One of these closes each end of a servo motor's rotor core, 16,000 a year in all. They spread the clamping force over the stack, and they are also where metal is taken away to balance the rotor.

From the axis outward: the shaft's seat is 50.06 in diameter. A shaft collar 56 across backs the front plate; an M50 x 1.5 nut, 70 across and tightened to 100 N m, presses on the rear one. The core is 97 across, with magnets on it out to 105 and a band to 106. The stator's bore is 108.

The plates touch the ends of the magnets, or nearly so, and must not lead their flux from pole to pole. The rotor runs at 3,000 rpm and reaches about 100 °C. Along the shaft, 4 mm is free for each plate.

Flux decides the material. A plain steel ring across the magnets' ends would short neighbouring poles, so the plates are of 304, which is hardly magnetic. Aluminium would do that too, but it is softer under a nut that presses with about 100 / (0.2 × 0.05) = 10 kN.

A flat ring needs one stroke of a compound die, and tumbling takes off the burr. Both ends use the same plate.

The outside is 104: it covers the magnets almost to their rim, stays inside the band, and keeps 2 mm from the stator's bore. That also puts the balancing holes at a large radius, where a little metal counts most. The bore is 50.2, so the plate slips over the ground seat without scoring it. Sheet 3.04 thick gives the drill enough depth.

The model, in CadQuery:

```python
"""Rotor end plate."""

import cadquery as cq

END_PLATE_D, END_PLATE_BORE, END_PLATE_T = 104, 50.2, 3.04
outside = END_PLATE_D
inside = END_PLATE_BORE
length = END_PLATE_T

tube = cq.Workplane("XY").circle(outside / 2).circle(inside / 2).extrude(length)

result = tube
```
